Under the vacuum chamber of a plasma cleaner, a matching network feeds up to 1,000 W at 13.56 MHz into a flat copper strap. I need the contact piece between the two. Measure downward from the strap's underside. The strap is 1.5 mm thick and 30 mm wide, with a 5.5 mm hole on the contact's axis, and the contact is joined to it on the bench. The network's socket has its mouth at 22.5 mm; it takes an 8 mm pin and is 26 mm deep. For service the network is drawn straight down, and it must find its way back on although nobody can see the joint. Only its window in the deck guides it, with 2 mm of play on every side. An earthed shield lies at 23 mm, with a 44 mm hole about the axis, and live metal must keep 10 mm away from it. The place is dry and below 50 °C. One per machine, 40 a year.

The network has to slide on and off blind, so the contact is a straight pin hanging from the strap. I turn it from brass C360, which cuts cleanly. At 13.56 MHz the current runs in a skin only about 0.02 mm deep, so the surface is silver plated.

The pin is 8 mm thick and the whole piece 45 mm long. That puts 22.5 mm into the socket and leaves 3.5 mm to its floor. The last 6 mm taper to 2 mm to find the bore. A taper to only 6 mm would catch a bore (8 - 6) / 2 = 1 mm off the axis, but the network, even held upright, can come up 2 mm off each way, which is 2.8 mm cornerwise. The taper to 2 mm catches (8 - 2) / 2 = 3 mm and leaves 16.5 mm of full pin in the socket. It is not enough alone: the pin can also sit 0.25 mm off on its screw and the strap 0.5 mm off on its studs, which makes 3.6 mm in all, and a network held askew comes up further off. So I ask the deck's designer to replace the four M5 screws that hold the network under the deck with studs that reach 40 mm below it. In the 5.5 mm holes of the network's flange they bring it within 0.25 mm, or 1 mm in all, before the socket meets the pin, and their nuts, run up evenly, keep it upright.

At the strap it has a head of 14 mm. Round the 5.5 mm hole this gives about 109 mm² of contact, where the bare pin would give 26 mm². An M5 thread 10 mm deep takes a screw through the strap. Its core hole ends inside the 16 mm long head, so the pin stays solid. The pin stays (44 - 8) / 2 = 18 mm from the edge of the shield's hole.

The model, in CadQuery:

```python
"""RF plug."""

import cadquery as cq

LEAD_IN = 0.5  # chamfer round the head's top face

# M5 thread, 10 deep, with the core hole drilled 3 spare pitches deeper
m, pitch, depth, spare = 5, 0.8, 10, 3
core = round(m - pitch + 0.01, 1)

plug = (
    cq.Workplane("XZ")
    .polyline([(0, 0), (7 - LEAD_IN, 0), (7, -LEAD_IN), (7, -16), (4, -19), (4, -39), (1, -45), (0, -45)])  # the long taper finds the socket
    .close()
    .revolve(360, (0, 0, 0), (0, 1, 0))
    .faces(">Z").workplane()
    .hole(core, depth + spare * pitch)
    .faces(">Z").workplane()
    .hole(m, depth)
)

result = plug
```
